Two marking arms lie on the index plate of a dividing head. They must stay where the operator leaves them, yet move with a push of the finger. This spring supplies the friction.

- It sits between the upper arm's ring and a fixed collar 5.0 mm above it.
- Ring: flat, 47 mm inside and 64 mm outside.
- Collar: flat underside, 32 mm across.
- Through the middle passes a spigot of 24 mm diameter.
- A screw on a 9 mm washer stands 2.6 mm above the ring, 20.5 mm from the axis. It sets the opening of the arms and must be reached from above with the spring in place.
- The ring slides under the spring when the opening is changed, and must not be scored.
- Coolant and fine chips reach it.
- Make 600 a year.

A shallow dish bridges the space between the small collar and the wider ring. Its flat centre bears under the collar, and its lowest part rests on the ring at about 52 mm diameter.

It is made from 0.6 mm spring steel and dished so that it stands 5.4 mm high when free. The 5.0 mm space flattens it by 0.4 mm. The resulting friction is to be tested by hand on the first pieces. The two faces lie 0.6 mm apart, measured square to the sheet, so that press tools can be made from the drawing. An upper face lifted straight up by 0.6 mm would leave the slope, at about 29°, only 0.52 mm thick.

A 72° gap is cut out of one side. The arm's screw and washer stand in it, open to a screwdriver from above. A closed dish would sit on the screw head. The gap also softens the spring, because an open ring can spread where a closed cone has to stretch.

The outer rim, at 58 mm diameter, turns up by about 0.7 mm, so the ring slides on a rounded bend and not on the cut rim. The two ends of the gap cross this bend, and if they were cut square, their sharp lower edges would score the ring. These edges therefore have a smooth 0.3 mm radius. The centre hole is 24.6 mm and leaves 0.3 mm round the spigot. Opposite the gap, a 3 × 8 mm slot takes a screwdriver.

The part in FreeCAD (millimetres):

```python
"""Sector spring."""

from math import sin, tan

import FreeCAD as App
import Part
from FreeCAD import Vector

SPIGOT_D = 24
DISH_R, DISH_T, DISH_H, DISH_GAP, DISH_EYE = 29, 0.6, 4.8, 36, (-22, 3, 8)  # drawn free; the collar flattens it by 0.4


def half(line, blends, lift=0):
    """The edges of the half section through points (diameter, z); blends are the radii at its inner points.
    All is set off by lift, square to the line."""
    points = [Vector(d / 2, 0, z) for d, z in line]
    edges = []
    start = points[0]
    for corner, after, radius in zip(points[1:], points[2:], blends):
        back = (start - corner).normalize()
        ahead = (after - corner).normalize()
        angle = back.getAngle(ahead) / 2
        up, beyond = Vector(back.z, 0, -back.x), Vector(-ahead.z, 0, ahead.x)  # square to the line before and after the corner
        first = corner + back * (radius / tan(angle))
        middle = corner + (back + ahead).normalize() * (radius / sin(angle) - radius)
        last = corner + ahead * (radius / tan(angle))
        edges.append(Part.LineSegment(start + up * lift, first + up * lift).toShape())
        edges.append(Part.Arc(first + up * lift, middle + (up + beyond).normalize() * lift, last + beyond * lift).toShape())
        start = last
    edges.append(Part.LineSegment(start + beyond * lift, points[-1] + beyond * lift).toShape())
    return edges


DISH_LINE = [(SPIGOT_D + 0.6, DISH_H), (33, DISH_H), (2 * DISH_R - 8, 0), (2 * DISH_R - 4, 0), (2 * DISH_R + 20, 4)]  # its rim turns up


def dish_form(lift=0):
    """The line of the spring's lower face, or, lifted by its thickness square to the sheet, of its upper face."""
    return half(DISH_LINE, [6, 4, 4], lift)


# The section, closed at both ends and turned from one side of the gap to the other
lower, upper = dish_form(), dish_form(DISH_T)
inner, outer = [
    Part.LineSegment(lower[k].Vertexes[k].Point, upper[k].Vertexes[k].Point).toShape()
    for k in (0, -1)
]
section = Part.Face(Part.Wire(lower + [outer] + upper[::-1] + [inner]))
section.rotate(Vector(0, 0, 0), Vector(0, 0, 1), DISH_GAP)
spring = section.revolve(Vector(0, 0, 0), Vector(0, 0, 1), 360 - 2 * DISH_GAP)
spring = spring.common(Part.makeCylinder(DISH_R, 10, Vector(0, 0, -1)))

# for a screwdriver
x, r = DISH_EYE[0], DISH_EYE[1] / 2
y = DISH_EYE[2] / 2 - r
eye = Part.Wire([
    Part.LineSegment(Vector(x + r, -y, -1), Vector(x + r, y, -1)).toShape(),
    Part.Arc(Vector(x + r, y, -1), Vector(x, y + r, -1), Vector(x - r, y, -1)).toShape(),
    Part.LineSegment(Vector(x - r, y, -1), Vector(x - r, -y, -1)).toShape(),
    Part.Arc(Vector(x - r, -y, -1), Vector(x, -y - r, -1), Vector(x + r, -y, -1)).toShape(),
])
spring = spring.cut(Part.Face(eye).extrude(Vector(0, 0, 10)))

# The lower edges at the ends of the gap are rounded, so as not to score the ring.
# Each is picked by its short level piece on the ring; the round runs on along the whole edge.
ends = [edge for edge in spring.Edges if edge.BoundBox.ZMax < 0.01 and edge.Length < 1]
spring = spring.makeFillet(0.3, ends)

result = spring
Part.show(result)
```
